Below the cloth of a toy sewing machine, this hook turns once per stitch, takes the loop of thread beside the needle, holds it open while the cloth moves 3.3 mm and the needle brings the next loop through it, and then drops it. The needle, 0.9 mm thick, moves up and down on a line that crosses the hook shaft's axis; from that line, the shaft's tip starts 4.3 mm to the side, 3.47 mm thick with a flat 1.2 mm from its axis, and an eccentric blocks the way from 8.1 mm on. The flat faces up at the needle's lowest point, and 33° later, turning counter-clockwise as seen from the needle's side, the needle has risen 2.1 mm, its eye's top is 5.7 mm above the axis and the loop stands open; the hook's distance from the needle must be adjustable without losing this timing, on 50,000 machines a year.

The hook is mostly curved surfaces for thread, which suits metal injection moulding in 316 stainless steel. The point is then ground to 0.15 mm at 14°, and the whole is polished.

**Timing.** The 3.55 mm bore has a flat that matches the shaft's, and the point trails it by 33°. An M2 set screw opposite draws flat onto flat, so the hook can slide to set its gap, 0.15 mm, but not turn.

**Catching.** The point runs about 7.65 mm from the axis and so passes 1.9 mm above the eye.

**Holding.** The loop slides down the horn to the neck. The neck's cone, from 4.2 to 2.4 mm, draws one strand back, and a 45° ramp on the hub lifts the other forward. The next loop passes between them.

**Dropping.** The horn's outer radius falls from 8 mm to 4 mm at 110° behind the point and 1.8 mm at 170°, so the old loop slips off. That edge decides the moment of release, and has to be proved by sewing.

CAD program (CadQuery, mm):

```python
"""Looper hook. z = 0 is the face that passes the needle; the point lies on +x and leads clockwise as seen from +z, the hub's side.
The loop slides down the half-round horn to the neck. The neck's cone draws one strand back and the hub's ramp lifts the other forward,
so the point carries the next loop between them, and the old one slips off the low heel in time for the needle bar to draw it up."""

from math import cos, radians, sin, tan
import cadquery as cq

FLAT = 1.2  # from the axis: the flat on the shaft's end keys the hook, and so times it
CLAMP_D = 2
HOOK_R = 8
HOOK_LAG = 33
HORN_T = 0.8
POINT_T = 0.15
POINT_BEVEL = 14
HOOK_L, HOOK_HUB, HOOK_NECK_D, HOOK_BORE, HOOK_BORE_L, HOOK_SCREW_Z = 7, 8, 2.4, 3.55, 3.8, 5.2
HOOK_BOSS_D, HOOK_BOSS_Z, HOOK_NECK_Z, RAMP_R, RAMP_Y, RAMP_ANGLE = 4.2, 0.1, 1.9, 3.2, -1.5, 45


def rounded(corners):
    """A polygon from (x, y, corner radius)."""
    points = [corner[:2] for corner in corners]
    sketch = cq.Sketch().polygon(points + points[:1])
    for x, y, radius in corners:
        if radius:
            sketch.reset().vertices(cq.selectors.NearestToPointSelector((x, y, 0))).fillet(radius)
    return sketch.reset()


def turned(corners):
    """A body about z from (r, z, corner radius)."""
    return cq.Workplane("XZ").placeSketch(rounded(corners)).revolve(360, (0, 0, 0), (0, 1, 0))


def keyed_bore(d, length):
    """For a shaft's end, with its flat toward +x."""
    beyond_flat = cq.Workplane("XY", origin=(FLAT, 0, 0)).box(d, 2 * d, length, centered=(False, True, False))
    return cq.Workplane("XY").circle(d / 2).extrude(length).cut(beyond_flat)


HORN = [(0, 7.4, 7.9, HORN_T), (20, 6.4, HOOK_R, HORN_T), (40, 4.6, HOOK_R, HORN_T), (70, 1.4, 7, 1), (110, 0.6, 4, 1.3), (170, 0.6, 1.8, 0.6)]
POINT_BAND, POINT_START = (HOOK_HUB / 2 + 0.8, HOOK_R + 1), -POINT_T / tan(radians(POINT_BEVEL))
machined = True

hub, boss, neck = HOOK_HUB / 2, HOOK_BOSS_D / 2, HOOK_NECK_D / 2
sections = []
for angle, inner, outer, thick in HORN:
    a = radians(angle)
    section = (
        cq.Workplane("XY")
        .moveTo(inner, HORN_T)
        .spline(
            [((inner + outer) / 2, HORN_T - thick), (outer, HORN_T)],
            tangents=[(0.1, -1), (1, 0), (0.1, 1)],
            includeCurrent=True,
        )
        .close()
    )
    plane = cq.Plane((0, 0, 0), (cos(a), sin(a), 0), (sin(a), -cos(a), 0))
    sections.append(section.val().moved(cq.Location(plane)))
part = cq.Workplane(obj=cq.Solid.makeLoft(sections))

part = part.union(
    turned([(0, HOOK_BOSS_Z, 0), (boss, HOOK_BOSS_Z, 0.5), (boss, HORN_T, 0), (neck, HOOK_NECK_Z, 0.5), (hub, 3.5, 1), (hub, HOOK_L, 0.3), (0, HOOK_L, 0)])
)

ramp = turned([(0, HOOK_BOSS_Z, 0), (RAMP_R, HOOK_BOSS_Z, 0.5), (RAMP_R, HOOK_SCREW_Z, 0), (0, HOOK_SCREW_Z, 0)])
slope = cq.Plane((0, RAMP_Y, HOOK_BOSS_Z), (1, 0, 0), (0, -sin(radians(RAMP_ANGLE)), cos(radians(RAMP_ANGLE))))
part = part.union(ramp.intersect(cq.Workplane(slope).rect(20, 20).extrude(20)))

part = part.cut(
    keyed_bore(HOOK_BORE, HOOK_BORE_L)
    .rotate((0, 0, 0), (0, 0, 1), -HOOK_LAG)
    .translate((0, 0, HOOK_L - HOOK_BORE_L))
)

if machined:  # the screw draws the shaft's flat onto the bore's; the point is ground from behind
    screw = (
        cq.Workplane("ZY", origin=(0, 0, HOOK_SCREW_Z))
        .circle(CLAMP_D / 2)
        .extrude(HOOK_HUB)
        .rotate((0, 0, 0), (0, 0, 1), -HOOK_LAG)
    )
    bevel = (
        cq.Workplane("YZ", origin=(POINT_BAND[0], 0, 0))
        .polyline([(POINT_START, 0), (POINT_START + 1 / tan(radians(POINT_BEVEL)), 1), (POINT_START, 1)])
        .close()
        .extrude(POINT_BAND[1] - POINT_BAND[0])
    )
    part = part.cut(screw).cut(bevel)

result = part
```
